- Carries a drive wheel of a self-driving wheelchair and turns it from the last gear.
- Positions in mm outward from the gearbox's inner face:
  - 6002 bearing, bore 15: 3 to 12
  - gear, bore 22, with a 6 × 14 key: 25.5 to 41
  - 1 mm shim, then 6004 bearing, bore 20: 42 to 54
  - lip seal for a 20 mm shaft: 56 to 63
  - 1.5 mm support washer, then wheel hub, bore 17, with a 5 × 36 key: 82 to 126
  - M12 washer and locknut, 17 long together
- Loads: up to 1,200 N across the shaft at 110, with 720 N sideways on the tyre, 130 mm from the axis; 60 N m peak torque, both directions; 120 rpm.
- Grease inside, wet floors outside.
- Yearly need: 100.

Bending stress peaks at the hub's inner end: 1,200 × 28 + 720 × 130 = 127 N m, or 265 MPa in the 17 mm section. The shaft turns, so this reverses every turn, and the step and the keyway each about double it, to some 530 MPa. The steel I choose bears about 400 for ever, and 530 for roughly 50,000 turns. That is enough, as 720 N is 0.6 of the wheel's load, where the tyre starts to slide; the 1,200 N alone make 70 MPa, doubled 140. The inner corner at that step, at 80.5, therefore has a 0.4 mm radius: with only 0.1 mm, as a sharp tool leaves it, the peak would be about three times the 265, near 800 MPa. I ask the support washer's designer for a 0.5 mm chamfer at each end of its bore, so that it clears the radius whichever way round it goes on. The gear's key needs strong steel too. At 60 N m it presses with 5.5 kN on 8 × 2.5 mm, 273 MPa, which would crush mild steel. I use 42CrMo4, hardened and tempered.

The shaft is turned between chuck and centre, and its seats are ground in one holding so that they run true to each other. Diameters step down both ways from a 26 mm collar, the gear's shoulder, so every part goes on from its own end. Beside the collar, a step of 19 mm diameter gives the small bearing its shoulder.

The gear and bearing seats have 0.01 to 0.02 mm of interference. The wheel seat is 0.02 mm under 17, so the hub comes off by hand for a tyre change. The 20 mm seat runs on to the hub's washer and also serves the seal. Hardened and tempered it has only about 35 HRC, and a lip wants at least 45, or grit from wet floors wears a groove under it. So before the seat is ground, it is induction-hardened to 50 to 55 HRC from 55 to 64, 1 mm deep.

The part in build123d (millimetres):

```python
"""Output shaft."""

from collections import namedtuple
from build123d import *

X = Vector(1, 0, 0)
Z = Vector(0, 0, 1)
EDGE = 0.5  # lead-in chamfer of turned pieces
PRESS = 0.02
BEARING_PRESS = 0.01
Turned = namedtuple("Turned", "steps bores grooves", defaults=[(), ()])  # each step and bore: diameter, from, to
Gear = namedtuple("Gear", "module teeth low high")
Key = namedtuple("Key", "width length middle depth hub")  # DIN 6885 A: depth of the keyway in shaft and hub


def frame(origin, x, z):
    return Location(Plane(origin, x_dir=x, z_dir=z))


OUTPUT_WHEEL = Gear(1.25, 90, 25.5, 41)
CASE_FLOOR = 12
HUB_SHIM = (17, 24, 1.5)
GEAR_KEY = Key(6, 14, 33, 3.5, 2.8)
WHEEL_KEY = Key(5, 36, 104, 3, 2.3)
OUTPUT_BORE = 22
HUB_BORE = 17
HUB_FROM, HUB_TO = 82, 126
HUB_FILLET = 0.4  # in the corner under the hub's washer, where bending peaks
# For the seal's lip, the 20 mm seat is induction-hardened to 50 to 55 HRC from 55 to 64, then ground.
OUTPUT_SHAFT = Turned([(15 + BEARING_PRESS, 3, CASE_FLOOR), (19, CASE_FLOOR, 20), (26, 20, OUTPUT_WHEEL.low), (OUTPUT_BORE + PRESS, OUTPUT_WHEEL.low, OUTPUT_WHEEL.high - 0.2),
                       (20 + BEARING_PRESS, OUTPUT_WHEEL.high - 0.2, HUB_FROM - HUB_SHIM[2]), (HUB_BORE - 0.02, HUB_FROM - HUB_SHIM[2], HUB_TO - 1), (12, HUB_TO - 1, HUB_TO + 19)])


def shape(points, radii=0, plane=Plane.XY):
    """A polygon with rounded corners: one radius for all, or one for each."""
    radii = radii if isinstance(radii, (list, tuple)) else [radii] * len(points)
    with BuildSketch(plane) as sketch:
        with BuildLine():
            Polyline(*points, close=True)
        make_face()
        for corner, r in zip(points, radii):
            if r:
                fillet(sketch.vertices().sort_by_distance((*corner, 0))[0], r)
    return sketch.sketch


def contour(steps, outward):
    """The corners (r, z) along turned steps (outward 1) or bores (-1), with a lead-in on each edge that stands proud."""
    points = []
    for k, (d, low, high) in enumerate(steps):
        for z, inward, neighbour in ((low, 1, k - 1), (high, -1, k + 1)):
            rise = outward * (d - steps[neighbour][0]) / 2 if 0 <= neighbour < len(steps) else 9
            edge = min(EDGE, rise / 4, (high - low) / 4)
            points += [(d / 2 - outward * edge, z), (d / 2, z + inward * edge)][::inward] if rise > 0 else [(d / 2, z)]
    return points


def half_section(piece):
    inside = contour(piece.bores, -1) if piece.bores else [(0, piece.steps[0][1]), (0, piece.steps[-1][2])]
    section = shape(contour(piece.steps, 1) + inside[::-1], plane=Plane.XZ)
    if not piece.grooves:
        return section
    with BuildSketch(mode=Mode.PRIVATE) as grooved:
        add(shape(contour(piece.steps, 1) + inside[::-1]))
        for groove in piece.grooves:
            add(shape(rectangle(groove.d / 2, 0 if groove.inside else 2 * groove.d, groove.low, groove.high)), mode=Mode.SUBTRACT)
    return Plane.XZ * grooved.sketch


def rectangle(x0, x1, y0, y1):
    return [(x0, y0), (x1, y0), (x1, y1), (x0, y1)]


def key_seat(key, d):
    """The floor of a keyway on the +x side of a shaft along z."""
    return frame((d / 2 - key.depth, 0, key.middle), Z, X)


def keyway(key, d):
    with BuildSketch(Plane(key_seat(key, d))) as sketch:
        SlotOverall(key.length, key.width)
    return sketch.sketch


with BuildPart() as shaft:
    revolve(half_section(OUTPUT_SHAFT), Axis.Z)
    fillet(shaft.edges().filter_by(GeomType.CIRCLE).sort_by_distance((HUB_BORE / 2, 0, HUB_FROM - HUB_SHIM[2]))[0], HUB_FILLET)
    for key, d in ((GEAR_KEY, OUTPUT_BORE), (WHEEL_KEY, HUB_BORE)):
        extrude(keyway(key, d), key.width, mode=Mode.SUBTRACT)

result = shaft.part
```
